The right-hand head of a double saw drives a 280 mm diamond blade at 2520 rpm with 8.3 N m, clockwise as seen from the blade end, and needs a shaft for blade, bearings and pulley. In mm from the blade nut's outer face, beyond which nothing may project, come the M24 x 2 nut to 20, then outer flange, blade and keyed inner flange, all of 32 bore, to 49; a 40 shaft seal at 60 to 67; two 6206 bearings (30 bore) and a ring from 69 to 109; a spacer stack; a third 6206 at 379 to 395; a second distance ring to 403; an M30 x 1.5 locknut at 403 to 412; a 28 seal at 416 to 423; and a keyed pulley of 24 bore at 427 to 455. The belts pull 650 N at 441, the dust is abrasive, and 30 shafts are made a year.

Blade and bearings are clamped against one collar, 40 mm across and 20 long. One face locates the inner flange, the other the first bearing, and the seal runs on it between them. I turn the shaft from C45 and grind the seats. Left soft, at about 200 HB, the lands under both seals would wear into grooves, since a lip in abrasive dust needs 55 HRC. So I have the 40 collar and the 28 land induction-hardened to at least 55 HRC before grinding; the M30 thread stays soft under its nut, which ends 3 mm short of the 28 land. A plain M8 hole would leave the pulley end no centre to grind from, so its mouth has a 60 degree countersink, 12.2 mm across, which leaves 15 mm of thread.

The blade thread is left-handed. The shaft turns clockwise seen from the nut, so drag on the blade tightens the nut; a right-hand thread could work loose.

From the collar the seats step down toward the pulley, 30, 28 and 24 mm, so bearings and spacers go on from that end. Between the bearing seats a waist of 29 mm lets the bearings pass freely and leaves less to grind. The end stops 1 mm inside the pulley, so a washer on the M8 thread there clamps the pulley and not the shaft.

Strength is no problem: 650 N x 54 mm at the last bearing gives 13 MPa in 30 mm.

CAD program (OpenSCAD, mm):

```openscad
// Right spindle. Places named X are measured from the middle of the machine;
// the solid stands along Z, with z = 0 at the blade nut's outer face, X = 73.

$fn = 96;
eps = 0.01;

HOUSING_X = 140;
BEARING_BORE = 30;
BEARING_W = 16;
CAP_SPIGOT = 2.3;
CAP_GAP = 0.3;
NOSE_SEAL = [40, 52];  // DIN 3760
TAIL_SEAL = [28, 40];
NOSE_BEARING_X = HOUSING_X + round(CAP_SPIGOT - CAP_GAP);  // the nose cap stands off the housing, so that it clamps the outer rings
RING_X = NOSE_BEARING_X + BEARING_W;  // two distance rings, ground as a pair, part the nose bearings
RING_W = 8;
BEARINGS_X = [NOSE_BEARING_X, RING_X + RING_W, 452];
BAFFLE_X = BEARINGS_X[1] + BEARING_W;
BAFFLE_L = 18;
SPACER_X = BAFFLE_X + BAFFLE_L;
LOCKNUT_X = BEARINGS_X[2] + BEARING_W + RING_W;  // the nut stands clear of the housing for a hook spanner
LOCKNUT_W = 9;
SPACER_L = BEARINGS_X[2] - BAFFLE_L - SPACER_X;
BLADE_X = 102;
BLADE_T = 2;
ARBOR_D = 32;
INNER_FLANGE_L = 18;
OUTER_FLANGE_L = 9;
NOSE_X = 73;
ARBOR_X = BLADE_X - OUTER_FLANGE_L + 4;
COLLAR_X = BLADE_X + BLADE_T + INNER_FLANGE_L;
BLADE_THREAD = [24, 2];
LOCKNUT_END = LOCKNUT_X + LOCKNUT_W + 2;
NOSE_SEAT_END = SPACER_X + 8;
TAIL_SEAT_X = SPACER_X + SPACER_L - 8;
RELIEF_W = 2;  // grinding relief at each shoulder
CENTRE_HOLE = 5;  // 60 degree centre in the nose
PULLEY_X = 500;
PULLEY_W = 28;
PULLEY_BORE = 24;
SPINDLE_END = PULLEY_X + PULLEY_W - 1;
SPINDLE_KEY_X = PULLEY_X + PULLEY_W / 2;
FLANGE_KEY_X = COLLAR_X - 11;
SPINDLE_KEY = [8, 7, 20, 4, 3.3];  // width, height, length, depth in the shaft, depth in the hub
FLANGE_KEY = [6, 6, 12, 3.5, 2.8];
TAIL_THREAD = 19;
TAIL_CENTRE = 12.2;  // 60 degree centre in the mouth of the M8 hole
PITCH = 1.25;  // M8
UNDERCUT = 27.7;  // relief at the end of the M30 thread

// Revolves corners [diameter, z] about Z.
module turn(profile) {
    rotate_extrude()
        polygon([for (p = profile) [p[0] / 2, p[1]]]);
}

// Blind tapped hole down from the origin, with a 60 degree centre in its mouth, drilled three pitches deeper than the thread, with the drill's point.
module tapped(d, pitch, depth, mouth) {
    core = d - pitch;
    drilled = depth + 3 * pitch;
    turn([
        [0, eps], [mouth, eps], [mouth, 0], [d, -(mouth - d) * cos(30)],
        [d, -depth], [core, -depth],
        [core, -drilled], [0, -drilled - 0.3 * core]
    ]);
}

// A round-ended key on the floor of its seat, on the +X side of the shaft.
module key_seat(key, shaft_d, z) {
    translate([shaft_d / 2 - key[3], 0, z])
        rotate([90, 0, 90])
            linear_extrude(key[1])
                hull()
                    for (side = [-1, 1])
                        translate([0, side * (key[2] - key[0]) / 2])
                            circle(d = key[0]);
}

function relief(d, x) = [[d - 0.6, x], [d - 0.6, x + RELIEF_W]];

// From the nose: blade thread M24 x 2, arbor, collar, bearing seats, locknut thread M30 x 1.5, seal land and pulley seat
// Collar and seal land are induction-hardened to at least 55 HRC before grinding; the locknut thread stays soft under its nut
module spindle() {
    nose = NOSE_SEAL[0];
    tail = TAIL_SEAL[0];
    seat = BEARING_BORE;
    waist = BEARING_BORE - 1;
    under = LOCKNUT_X - 2;
    crest = BLADE_THREAD[0];
    root = BLADE_THREAD[0] - 1.5 * BLADE_THREAD[1];

    centre = [[0, NOSE_X + CENTRE_HOLE * cos(30)], [CENTRE_HOLE, NOSE_X]];
    blade_thread = [
        [root, NOSE_X], [crest, NOSE_X + 1.5], [crest, ARBOR_X - 4],
        [root, ARBOR_X - 4], [root, ARBOR_X]
    ];
    arbor = concat(
        [[ARBOR_D - 1, ARBOR_X], [ARBOR_D, ARBOR_X + 0.5], [ARBOR_D, COLLAR_X - RELIEF_W]],
        relief(ARBOR_D, COLLAR_X - RELIEF_W)
    );
    collar = [[nose - 2, COLLAR_X], [nose, COLLAR_X + 3], [nose, BEARINGS_X[0]]];
    nose_seat = concat(
        relief(seat, BEARINGS_X[0]),
        [[seat, BEARINGS_X[0] + RELIEF_W], [seat, NOSE_SEAT_END], [waist, NOSE_SEAT_END + 2]]
    );
    tail_seat = [[waist, TAIL_SEAT_X - 2], [seat, TAIL_SEAT_X], [seat, under]];
    locknut_thread = [
        [UNDERCUT, under], [UNDERCUT, under + 3],
        [seat, under + 3], [seat, LOCKNUT_END]
    ];
    land = [[tail, LOCKNUT_END + 1], [tail, PULLEY_X - 1], [tail - 0.6, PULLEY_X]];
    pulley_seat = concat(
        relief(PULLEY_BORE, PULLEY_X),
        [
            [PULLEY_BORE, PULLEY_X + RELIEF_W], [PULLEY_BORE, SPINDLE_END - 1],
            [PULLEY_BORE - 2, SPINDLE_END]
        ]
    );
    steps = concat(
        centre, blade_thread, arbor, collar, nose_seat, tail_seat,
        locknut_thread, land, pulley_seat, [[0, SPINDLE_END]]
    );

    difference() {
        turn([for (p = steps) [p[0], p[1] - NOSE_X]]);
        key_seat(SPINDLE_KEY, PULLEY_BORE, SPINDLE_KEY_X - NOSE_X);
        key_seat(FLANGE_KEY, ARBOR_D, FLANGE_KEY_X - NOSE_X);
        translate([0, 0, SPINDLE_END - NOSE_X])
            tapped(8, PITCH, TAIL_THREAD, TAIL_CENTRE);
    }
}

spindle();  // left-hand blade thread, so that the nut tightens under load
```
